Most joints of a small walking robot turn on two discs, one on each side of a servo. This bracket joins both discs to the next limb piece.

Datum: the joint's axis, midway between the discs; z along the axis, x toward the next piece. Millimetres.

- Discs: 20 across, outer faces at z ±25.75, each with an 8 mm hub standing 1.5 proud. Four M3 threads on a 14 circle, at x and y ±7.
- The bracket must go on sideways with both discs already in place.
- Next piece: a flat face at x 22, with four M3 clearance holes on a 14 circle at 45°. For two brackets in every fourteen it is another such disc, turned 45°, with its M3 threads and its hub toward the bracket.
- The servo's end and its lead grommet turn within 14.3 of the axis. The flat lead must bend round inside the bracket.
- Torque: 1.27 N·m at stall, all through one disc.
- 7,000 a year.

At 7,000 a year a progressive die pays, so the yoke is a 20 mm strip of 1.5 mm 5052-H32, pierced, bent and parted in one tool.

It must slide on over fixed hubs, so each cheek ends in an open fork 8.2 mm wide with rounded tips. The fork's mouth takes the place of the fourth screw. Three remain, and their centre lies 2.33 mm off the axis, so they share the load unevenly. The two at y ±7 are 7.38 mm from that centre and the third 4.67 mm; at stall the two carry 1270 × 7.38 / (2 × 7.38² + 4.67²) = 72 N each, and the third 45 N. The cheeks have 0.15 mm of play at each disc, which the screws draw in.

The web's inner face is 20.5 mm from the axis. That leaves about 6 mm past the grommet for the lead to turn.

Thickness follows from twist in the web. With all the torque on one side, 3 × 1270 / (15.6 × 1.5²) gives 109 MPa across the outer hole row, just at shear yield. A 1.0 mm sheet would see 244 MPa. The corners are chamfered by two bends of 45° each.

The part in CadQuery (millimetres):

```python
"""Yoke."""

import math
import cadquery as cq

SHEET = 1.5
M3_CLEAR = 3.2
PILOT_CLEAR = 2.2
FIT_PLAY = 0.15  # on each side between a bracket and the case or horns that it straddles: what one bend may be off
RING = 7
HORN_FACE = 25.75
HORN_HOLES = [(RING, 0), (0, RING), (0, -RING), (-RING, 0)]  # standard 25T disc horn: 4 x M3 on a 14 circle
STRIP = 20
YOKE_HALF = HORN_FACE + FIT_PLAY + SHEET
YOKE_REACH, YOKE_CHAMFER, FORK_TIP, FORK_W, FORK_R = 22, 7, 3.2, 8.2, 1
BOLT = RING * math.sqrt(0.5)  # the link bolts stand at 45 degrees on the horn's circle
BOLT_HOLES = [(a * BOLT, b * BOLT) for a in (1, -1) for b in (1, -1)]
WEB_SPARES = [(a * BOLT, b * 14.5) for a in (1, -1) for b in (1, -1)]


def block(inset, radius):
    """The yoke's outline moved in by inset, as a solid block with its bends rounded."""
    shift = inset * math.tan(math.pi / 8)
    half, reach = YOKE_HALF - inset, YOKE_REACH - inset
    knee, web = YOKE_REACH - YOKE_CHAMFER - shift, YOKE_HALF - YOKE_CHAMFER - shift
    return (
        cq.Workplane("XZ")
        .polyline([(-FORK_TIP, -half), (knee, -half), (reach, -web), (reach, web), (knee, half), (-FORK_TIP, half)])
        .close()
        .extrude(STRIP / 2, both=True)
        .edges("|Y")
        .edges("not <X")
        .fillet(radius)
    )


yoke = block(0, 2 * SHEET).cut(block(SHEET, SHEET))

# the forks slide over the horns' hubs
fork_cuts = (
    cq.Workplane("XY")
    .pushPoints([(-FORK_TIP, 0)])
    .slot2D(2 * FORK_TIP + FORK_W, FORK_W)
    .pushPoints(HORN_HOLES[:3])
    .circle(M3_CLEAR / 2)
    .pushPoints(BOLT_HOLES[:2])
    .circle(PILOT_CLEAR / 2)
    .extrude(YOKE_HALF, both=True)
)
yoke = yoke.cut(fork_cuts)
yoke = yoke.edges("|Z").edges("<X").fillet(FORK_R)  # lead-in at the fork's tips

web_cuts = (
    cq.Workplane("YZ")
    .workplane(offset=YOKE_REACH)
    .circle(FORK_W / 2)
    .pushPoints(BOLT_HOLES)
    .circle(M3_CLEAR / 2)
    .pushPoints(HORN_HOLES + WEB_SPARES)
    .circle(PILOT_CLEAR / 2)
    .extrude(-SHEET)
)

result = yoke.cut(web_cuts)
```
